The base of a small robot is open underneath, so that its motor, belt and wiring can be reached. This part closes it.

Datum: centre of the opening, at table level, z up.
- The base has a recess 135 × 181 mm with 30 mm corners; its face lies at z 4.5.
- Within the recess is the opening, 112 × 156 mm with 24 mm corners.
- Six M4 threads in the recess face: x ±61, at y −53, 2 and 57.
- A motor's end hangs 1.5 mm above the recess face.
- The base stands flat on a table: neither this part nor its screws may touch it.
- IP30: a 2.5 mm probe must not get in.
- It carries no load but handling, and comes off whenever the belt is changed.
- Dry rooms. 2,500 a year.

Height decides this part. The recess gives 4.5 mm, and an M4 button head takes 2.2 mm of it. A 1.5 mm sheet leaves 0.8 mm to the table; a 3 mm sheet would put the heads 0.7 mm below it. Nothing may rise toward the motor either, so the plate stays flat.

It is laser cut from DC01 and zinc plated, with no tool to pay for. At 134 × 180 mm it has 0.5 mm of play along each side of the recess and drops in without fitting. It laps the opening by 11 mm at the sides and 12 mm at the ends, which shuts out the probe.

Six 4.5 mm holes match the threads. Their edges keep 3.75 mm of metal to the plate's rim.

The part in OpenSCAD (millimetres):

```openscad
// Bottom plate. Here z = 0 is its underside, which lies 3 mm above the table.

$fn = 192;

SHEET = 1.5;
CLEAR = 4.5;  // M4
HATCH_AT = [0, 28];
BASE_RECESS = [135, 181, 30];  // width, height and corner radius
BASE_HATCH_HOLES = [for (v = [-25, 30, 85], s = [-1, 1]) [s * 61, v]];
eps = 0.01;


// A rounded rectangle of width, height and corner radius.
module outline(size) {
    r = size[2];
    offset(r = r)
        square([size[0] - 2 * r, size[1] - 2 * r], center = true);
}


module bottom_plate() {
    difference() {
        linear_extrude(SHEET)
            outline([for (v = BASE_RECESS) v - 1]);
        for (p = BASE_HATCH_HOLES)
            translate([p[0] - HATCH_AT[0], p[1] - HATCH_AT[1], -eps])
                cylinder(d = CLEAR, h = SHEET + 2 * eps);
    }
}


bottom_plate();
```
